Two of these carry 16 A from a socket's sleeves to the cable's cores in an industrial plug, so 400,000 are needed a year. Counted from the plug's mouth, the 5 mm contact length runs from 1 mm to the housing's floor at 37. There the pin is pressed in from behind through a 5.42 mm hole that ends at a boss at 45. Behind it is a pocket at least 8.2 mm wide, and a stop ring at 61.3. Pushes and pulls reach 50 N. A stripped core of 1 to 2.5 mm², 10 to 12 mm long, arrives from the rear, and a bought M3.5 × 8 screw with a flat point comes from the side at 56 mm, tightened to 1.1 Nm. No loose strand may escape past the screw, and metal lost as chips counts heavily in the price.

Turned from 8 mm bar, this shape would lose over 40 % of its metal. It is therefore cold headed in brass C260, then knurled, drilled, tapped and nickel plated.

The shank is 4.96 mm, which leaves room for the plating, and has a 2 mm nose radius to find the sleeve. At 19.3 mm² it carries 16 / 19.3 = 0.83 A/mm². A 5.5 mm seat grips the hole, and the 8 mm barrel's shoulder stops on the boss at 45 mm. The barrel ends at 61, 0.3 mm short of the ring.

The core's bore is 3.4 mm wide, narrower than the screw, so strands stay under it. It is 12 mm deep, with a countersunk mouth. Set 0.8 mm off the axis, it leaves 3.1 mm of thread on the screw's side, where a central bore would leave 2.3.

The part in FreeCAD (millimetres):

```python
"""Live pin."""

import math
import FreeCAD as App
import Part
from FreeCAD import Vector

SHROUD_DEPTH = 37
LIVE_D = 5
SHOULDER_Z = 45
LIVE_TIP = 1
NOSE = 0.4
PIN_UNDER = 0.04  # the shanks are sized to the middle of the standard's tolerance, which leaves room for the nickel
KNURL_OVER = 0.5
KNURL_LEAD = 1
LIVE_BARREL_D = 8
BARREL_END = 61
BARREL_EDGE = 0.3
WIRE_BORE_D, WIRE_MOUTH_D, WIRE_BORE_L = 3.4, 4, 12  # for cores of 1 to 2.5 mm2; narrower than the screw, so that no strand slips past it
BORE_OFFSET, TAP_PAST = 0.8, 0.8  # the bore lies off the axis, to leave wall for the thread, which runs on past its middle
LIVE_SCREWS = (56,)
SCREW_D = 3.5


def section(*corners):
    """A face through corners (r, z), or (r, z, radius) where they are square and rounded."""
    points = [Vector(c[0], 0, c[1]) for c in corners]
    edges = []
    start = end = points[0]
    for i in range(1, len(corners)):
        corner = points[i]
        if len(corners[i]) == 3:
            radius = corners[i][2]
            back = (points[i - 1] - corner).normalize() * radius
            ahead = (points[(i + 1) % len(points)] - corner).normalize() * radius
            middle = corner + (back + ahead) * (1 - math.sqrt(0.5))
            edges.append(Part.LineSegment(end, corner + back).toShape())
            edges.append(Part.Arc(corner + back, middle, corner + ahead).toShape())
            end = corner + ahead
        else:
            edges.append(Part.LineSegment(end, corner).toShape())
            end = corner
    edges.append(Part.LineSegment(end, start).toShape())
    return Part.Face(Part.Wire(edges))


d = LIVE_D
tip = LIVE_TIP
barrel_d = LIVE_BARREL_D
screws = LIVE_SCREWS

r, seat_r, barrel_r, bore_r = (d - PIN_UNDER) / 2, (d + KNURL_OVER) / 2, barrel_d / 2, WIRE_BORE_D / 2
profile = section((0, tip), (r, tip, NOSE * d), (r, SHROUD_DEPTH), (seat_r, SHROUD_DEPTH + KNURL_LEAD), (seat_r, SHOULDER_Z),
                  (barrel_r, SHOULDER_Z, BARREL_EDGE), (barrel_r, BARREL_END, BARREL_EDGE), (0, BARREL_END))
part = profile.revolve(Vector(0, 0, 0), Vector(0, 0, 1), 360)

down = Vector(0, 0, -1)
mouth = Vector(0, -BORE_OFFSET, BARREL_END)
part = part.cut(Part.makeCylinder(bore_r, WIRE_BORE_L, mouth, down))
part = part.cut(Part.makeCone(WIRE_MOUTH_D / 2, 0, WIRE_MOUTH_D / 2, mouth, down))
part = part.cut(Part.makeCone(bore_r, 0, bore_r / math.tan(math.radians(118 / 2)), mouth + down * WIRE_BORE_L, down))
for z in screws:
    part = part.cut(Part.makeCylinder(SCREW_D / 2, barrel_d, Vector(0, -BORE_OFFSET - TAP_PAST, z), Vector(0, 1, 0)))

result = part.removeSplitter()
Part.show(result)
```
